A tiny slide switch sits behind the rear wall of a robot's controller, too small for a child's thumb. This piece brings its motion outside.

Datum: outer face of the wall, on the knob's centre line, level with the board's top; x along the wall, y outward, z up.

- Wall: 2 thick. Slot 7.6 wide, from z -0.3 to 8.3, open at the top until a lid closes it.
- Switch body: front at y -3.8.
- Knob: 2 x 2, centred at z 2.35, ending at y 0.2. It moves 2 in all along x.
- Must drop in from above and not come out once the lid is on.
- 200 a year.

Seen from above the piece is an H: a plate inside the wall, a neck through the slot and a thumb piece outside. Both plates are 10 wide, more than the 7.6 slot, so it can't be pulled out or pushed in. The lid stops it from lifting.

The neck is 5 wide. With 2 of travel that leaves 0.3 at each end, so the switch's own stops work before the wall does. Play to the wall and to the switch body is 0.2.

From below, a fork 2.3 wide and 3.6 high straddles the knob, with a lead-in that opens to 3.1. It drops over the knob as the piece goes in, and needs no fastener. The knob is 2 wide and its top is at z 3.35. A fork of just that size would have no play and wouldn't drop, because printed slots come out tight; this one has 0.15 a side and 0.25 above. The 0.15 of play a side leaves the neck 0.15 at each end, so the switch's stops still work first.

The thumb piece stands 6 out and is 8 high, with three grooves for grip. The outline is the same at every height apart from the fork, so it prints upright in PETG, solid because the sections are so small.

The part in CadQuery (millimetres):

```python
"""Switch slider. A ribbed thumb piece that forks over the knob and is captive in the rear wall. Origin: on the wall's outer face, level with the board."""

import cadquery as cq

WALL = 2  # printed shells
CASE_L = 70.4
SWITCH_Y = 29.2
KNOB_W = 2
KNOB_L = 4
SWITCH_L = 4.4
SWITCH_H = 4.7
SLIDER_W, SLIDER_H, SLIDER_PROUD, SLIDER_NECK, SLIDER_PLAY = 10, 8, 6, 5, 0.2  # the thumb piece on the switch's knob
FORK_PLAY, FORK_HEADROOM = 0.15, 0.25  # beside the knob, a side, and above it: printed slots come out tight

behind, outward = SWITCH_Y + SWITCH_L / 2 + SLIDER_PLAY - CASE_L / 2, (True, False, False)
flange = cq.Workplane(origin=(0, behind, 0)).box(SLIDER_W, -behind - WALL - SLIDER_PLAY, SLIDER_H, centered=outward)
neck = cq.Workplane(origin=(0, behind, 0)).box(SLIDER_NECK, SLIDER_PROUD, SLIDER_H, centered=outward)
thumb = (
    cq.Workplane(origin=(0, SLIDER_PLAY, 0))
    .box(SLIDER_W, SLIDER_PROUD - SLIDER_PLAY, SLIDER_H, centered=outward)
    .edges("|Z")
    .fillet(1)
)
grooves = (
    cq.Workplane(origin=(0, SLIDER_PROUD, 0))
    .pushPoints([(-SLIDER_W / 4, 0), (0, 0), (SLIDER_W / 4, 0)])
    .circle(0.6)
    .extrude(SLIDER_H)
)

# the fork, with its lead-in
jaw, depth = KNOB_W / 2 + FORK_PLAY, (SWITCH_H + KNOB_W) / 2 + FORK_HEADROOM
fork = (
    cq.Workplane("XZ", origin=(0, behind, 0))
    .polyline([(-jaw - 0.4, 0), (jaw + 0.4, 0), (jaw, 0.6), (jaw, depth), (-jaw, depth), (-jaw, 0.6)])
    .close()
    .extrude(-KNOB_L)
)

result = flange.union(neck).union(thumb).cut(grooves).cut(fork)
```
